- Job: a spring-loaded button that holds a capo's clamping screw, and frees it to slide when pressed.
- Datum: where the button's vertical axis crosses the screw's.
- Bore in the zinc housing: 8 mm, floor 4.8 mm below the datum, mouth 6.2 mm above it.
- Spring: pushes up with 3 to 5 N; its top is 4 mm below the datum at rest.
- Screw: 6.35 mm, right-hand thread, pitch 1.25 mm, core 5.6 mm. The flank facing the knob is square; the other slopes at 35 degrees to the axis. A smooth 6.35 mm neck follows the thread and comes up to 0.8 mm in front of the datum.
- Holds 53 N along the screw, 200 N when overtightened.
- A push on the knob must click the screw forward without the button being pressed.
- The screw alone keeps the button in.
- Sweat and dust; 20,000 a year.

The screw has to pass through the button, so the nut can only be a half nut: teeth below the screw, open space above. It is turned from free-cutting steel, cross drilled, threaded, milled open and case-hardened, because the teeth click past the thread at every use.

Three teeth sit in the front of the cross hole and end 0.8 mm before the datum, where the smooth neck runs in. They reach about 45 degrees up each side; higher up, their flanks would face sideways and jam instead of camming down. The front one is cut short by the button's round side, so together they carry 200 N on about 3.7 mm², or 54 MPa.

A tooth's corner lies 1.75 mm aside and 2.25 mm down. To clear the screw it must be at √(3.175² − 1.75²) = 2.65 mm, a drop of 0.40 mm. The button has 0.8 mm. The 6.6 mm window above is centred 1 mm high, so it still clears the screw when pressed.

The outside is 7.85 mm, for play after hardening and plating. The top stands 1.7 mm proud, so 0.9 mm is left when pressed.

The model, in CadQuery:

```python
"""Button. The cross hole runs along y: teeth below, a smooth window above them."""

import cadquery as cq

BOSS_Y = 49.8
BUTTON_BORE, SCREW_BORE, PLAY = 8, 6.5, 0.15  # hardening and plating take half of the play
BUTTON_D, BUTTON_UP, BUTTON_EDGE = BUTTON_BORE - PLAY, 7.9, 0.3
BUTTON_DOWN = 4
BUTTON_CHAMFER = 0.2
NUT_BORE, NUT_END = 5.7, -0.8  # three case-hardened teeth, up to NUT_END; the screw's smooth neck runs in behind them
NUT_TOP = -2.25  # the teeth end 45 degrees up each side, so that a push on the knob cams them down
RELEASE_D, RELEASE_UP, RELEASE_CORNER = 6.6, 1, 1.6  # smooth window above the teeth
SHOULDER_Y = 35.7
PITCH, CORE_D, GROOVE_W = 1.25, 5.6, 0.5
THREAD_FROM = 9.1
NUT_TURNS = 5
FLANK_PLAY = 0.02
NUT_FROM = SHOULDER_Y + THREAD_FROM + FLANK_PLAY - BOSS_Y  # square flank of the half nut's first groove


def thread_turn(section):
    """One right-hand turn of a groove about z, from its section in (radius, z)."""
    helix = cq.Workplane(obj=cq.Wire.makeHelix(PITCH, PITCH, CORE_D / 2))
    return cq.Workplane("XZ").polyline(section).close().sweep(helix, isFrenet=True)


crest, root = NUT_BORE / 2 - 0.1, SCREW_BORE / 2
turn = thread_turn([(crest, 0), (crest, crest - root - GROOVE_W), (root, -GROOVE_W), (root, 0)])
# z toward the knob, x downward
turn = turn.rotate((0, 0, 0), (0, 0, 1), 90).rotate((0, 0, 0), (1, 0, 0), -90)

knob_side = cq.Plane(origin=(0, BUTTON_BORE / 2, 0), xDir=(1, 0, 0), normal=(0, 1, 0))
button = (
    cq.Workplane("XY", origin=(0, 0, -BUTTON_DOWN))
    .circle(BUTTON_D / 2)
    .extrude(BUTTON_DOWN + BUTTON_UP)
    .faces(">Z").edges().fillet(BUTTON_EDGE)
    .faces("<Z").edges().chamfer(BUTTON_CHAMFER)
    .copyWorkplane(cq.Workplane(knob_side))
    .pushPoints([(0, 0)])
    .cboreHole(NUT_BORE, RELEASE_D, BUTTON_BORE / 2 - NUT_END, BUTTON_BORE)
)
for k in range(NUT_TURNS):
    button = button.cut(turn.translate((0, NUT_FROM + k * PITCH, 0)))

window = (
    cq.Workplane("XZ")
    .moveTo(-RELEASE_D / 2, RELEASE_UP)
    .lineTo(-RELEASE_D / 2, NUT_TOP + RELEASE_CORNER)
    .tangentArcPoint((RELEASE_CORNER, -RELEASE_CORNER))
    .lineTo(RELEASE_D / 2 - RELEASE_CORNER, NUT_TOP)
    .tangentArcPoint((RELEASE_CORNER, RELEASE_CORNER))
    .lineTo(RELEASE_D / 2, RELEASE_UP)
    .threePointArc((0, RELEASE_UP + RELEASE_D / 2), (-RELEASE_D / 2, RELEASE_UP))
    .close()
    .extrude(BUTTON_BORE, both=True)
)

result = button.cut(window)
```
